We need the lever body that slides a 72 mm cam sleeve 9 mm forward to shut a rotary indexer's collet. Measured from its upright pivot axis at spindle height, lever open, the spindle axis is 32 mm to the right; 9.5 mm pivot pins with shoulders 45.25 mm above and below run in 12.7 x 6.35 mm bushings; two 12 mm rollers on pressed-in 8 mm pins, 31.5 mm right and 12.7 mm back, work in the sleeve's groove from above and below; and a grip with a 16 mm long 3/8-16 stud enters from the right at 106 mm right, 25.5 mm back. It swings 16° forward from a stop face 17.5 mm to the left, inside a window 46.5 mm high each way round the sleeve, its front wall 11.5 mm ahead, and takes 300 N at 158.5 mm right, under coolant; 1,200 are needed yearly.

The lever has to reach round the sleeve and push it from above and below, so it is an arch, mostly air inside its outline. Sand casting in ductile iron gives that shape directly. It has 1.5° of draft, a core opens the arch, and only the heels, the neck's end and the holes are machined before painting.

The cheeks are 7 mm thick, from 38 to 45 mm off the spindle's level. That leaves 2 mm to the sleeve and 1.5 mm to the window, and holds the 6.35 mm bushings. The arms lean 19° back, so after the 16° swing they still lean 3° away from the front wall.

Two heels, milled flat, share the open stop. At 300 N they take about 48 Nm / 23.5 mm = 2 kN together.

The neck is thinnest at 17 mm, round the grip's thread: 300 N x 66.5 mm / 435 mm³ = 46 MPa. The roller pins press into 7.98 mm holes.

CAD program (build123d, mm):

```python
"""Lever fork."""

from collections import namedtuple
from math import cos, radians, sin
from build123d import *

Thread = namedtuple("Thread", "d pitch drill")
UNC_3_8 = Thread(9.53, 1.588, 8)
PIVOT_X = -32
PIVOT_S = 36.5
FORK_ARM = 34
FORK_ANGLE = 19
DOWEL_ANGLE = 22
HEEL_AT = (-12, 24)
HEEL_W = 16
HEEL_X = -49.5
FORK_IN = 38
FORK_OUT = 45
FORK_W = 21
BUSH_D = 12.7
DOWEL_SEAT = 7.98
GRIP_X = 74
GRIP_S = 11
NECK_D = 18
STUD_L = 16
DOWEL_AT = (FORK_ARM * cos(radians(DOWEL_ANGLE)), FORK_ARM * sin(radians(DOWEL_ANGLE)))
X, Y, Z = Vector(1, 0, 0), Vector(0, 1, 0), Vector(0, 0, 1)
Tapped = namedtuple("Tapped", "places way thread length depth")
NECK_END = Vector(GRIP_X - PIVOT_X, PIVOT_S - GRIP_S, 0)
GRIP_TAP = Tapped([NECK_END], -X, UNC_3_8, STUD_L + 2.5, STUD_L + 5.5)


def outline(points, plane=Plane.XY):
    """A sketch through corners (u, v) or (u, v, radius)."""
    with BuildSketch(plane) as sketch:
        with BuildLine():
            Polyline([p[:2] for p in points], close=True)
        make_face()
        for u, v, radius in (p for p in points if len(p) == 3):
            fillet(sketch.vertices().sort_by_distance((u, v, 0))[0], radius)
    return sketch.sketch


def turned(*points, plane=Plane.XZ):
    """Revolves a half section through corners (diameter, z) or (diameter, z, chamfer)."""
    with BuildSketch(plane) as section:
        add(outline([(p[0] / 2, p[1]) for p in points]))
        for d, z, size in (p for p in points if len(p) == 3):
            chamfer(section.vertices().sort_by_distance((d / 2, z, 0))[0], size)
    revolve(section.sketch, Axis(plane.origin, plane.y_dir))


def tapped(*taps):
    for tap in taps:
        (d, _, core), length, depth = tap[2:]
        with BuildPart() as hole:
            turned((0, 0), (d, 0), (d, length), (core, length), (core, depth), (0, depth + 0.18 * core))
        with Locations([Plane(place, z_dir=tap.way) for place in tap.places]):
            add(hole.part, mode=Mode.SUBTRACT)


def fork_arch(radius):
    """The fork seen from behind: round about the spindle, with level arms to the pivots."""
    with BuildSketch(Plane.XZ) as arch:
        SlotCenterPoint((0, 0), (-PIVOT_X + 2, 0), 2 * radius)
    return arch.sketch


def fork_blank():
    """As cast, before the core opens the arch."""
    reach = NECK_END.Y / sin(radians(FORK_ANGLE))
    with BuildPart() as blank:
        with BuildSketch() as plan:
            with PolarLocations(reach / 2, 1, FORK_ANGLE):
                SlotCenterToCenter(reach, FORK_W)
            SlotCenterPoint(Vector(HEEL_AT) / 2, HEEL_AT, HEEL_W)
            fillet(plan.vertices().sort_by_distance((0, FORK_W / 2, 0))[0], 5)
        extrude(amount=FORK_OUT + 1, both=True, taper=1.5)
        extrude(fork_arch(FORK_OUT), 50, both=True, mode=Mode.INTERSECT)
        turned((0, -38), (NECK_D + 2, -38), (NECK_D + 2, -26), (NECK_D - 1, -14), (NECK_D, 1.5), (0, 2.5),
               plane=Plane(NECK_END, x_dir=-Y, z_dir=Z))
    return blank.part


with BuildPart() as fork:
    add(fork_blank())
    extrude(fork_arch(FORK_IN), 50, both=True, mode=Mode.SUBTRACT)
    split(bisect_by=Plane.YZ.offset(NECK_END.X), keep=Keep.BOTTOM)
    split(bisect_by=Plane.YZ.offset(HEEL_X - PIVOT_X))
    Hole(BUSH_D / 2)
    with Locations(DOWEL_AT):
        Hole(DOWEL_SEAT / 2)
    tapped(GRIP_TAP)

result = fork.part
```
